Compressed air enters each thigh arm of our knee exoskeleton from above, and I need the piece that brings it from the hose coupling to the valve inside. Measure from the knee axis, x rearward and z up, in mm; everything lies in one plane.

The valve's push-in socket takes a 6 mm tube, upright at x = −27.5, with its mouth at z = 107 and 17 of depth. A sealing gland in the arm's roof grips on the same line up to z = 210. The coupling clamps on 20 mm of 6 mm tube, with its lower face near z = 296. An electric cable rises at x = −44, and a gloved thumb needs the coupling's axis at least 20 mm from it. Pressure is 210 kPa at most. The stem has to hold the coupling up by itself while it is latched. 300 a year, used in rain.

Straight up from the gland, the coupling would stand only 16.5 mm from the cable, so the stem has to lean back. Nylon tube, 6 mm outside with a 1 mm wall, fits all three grips and is stiff enough to stand up, where a soft hose would flop. Pressure hardly matters: 0.21 MPa × 2 mm / 1 mm is 0.4 MPa in the wall.

It rises straight to z = 216, just above the gland, so that valve and gland both seal on straight tube. There it leans back by 5° at a 200 mm radius, gentle enough not to flatten the 4 mm bore. Another 83 mm of straight tube follows, the last 20 of it inside the coupling. That puts the coupling's lower face 22.8 mm from the cable. The tube is cut to about 226 mm and set warm.

The model, in build123d:

```python
"""Air stem."""

from build123d import *

HOSE = 6
HOSE_WALL = 1
HOSE_X = -27.5
STEM_FOOT, STEM_BEND_Z, STEM_BEND_R, STEM_LEAN, STEM_TOP, STEM_GRIP = 90, 216, 200, 5, 63, 20  # its foot stands 17 deep in the vent valve
COUPLING = Pos(HOSE_X + STEM_BEND_R, 0, STEM_BEND_Z) * Rot(0, STEM_LEAN, 0) * Pos(-STEM_BEND_R, 0, STEM_TOP)
CUT = Mode.SUBTRACT

bend, top = (COUPLING * Pos(0, 0, -STEM_TOP)).position, (COUPLING * Pos(0, 0, STEM_GRIP)).position
with BuildPart() as stem:
    with BuildLine():
        riser = Line((HOSE_X, 0, STEM_FOOT), (HOSE_X, 0, STEM_BEND_Z))
        TangentArc(riser @ 1, bend, tangent=riser % 1)
        Line(bend, top)
    with BuildSketch(Plane((HOSE_X, 0, STEM_FOOT))):
        Circle(HOSE / 2)
        Circle(HOSE / 2 - HOSE_WALL, mode=CUT)
    sweep()

result = stem.part
```
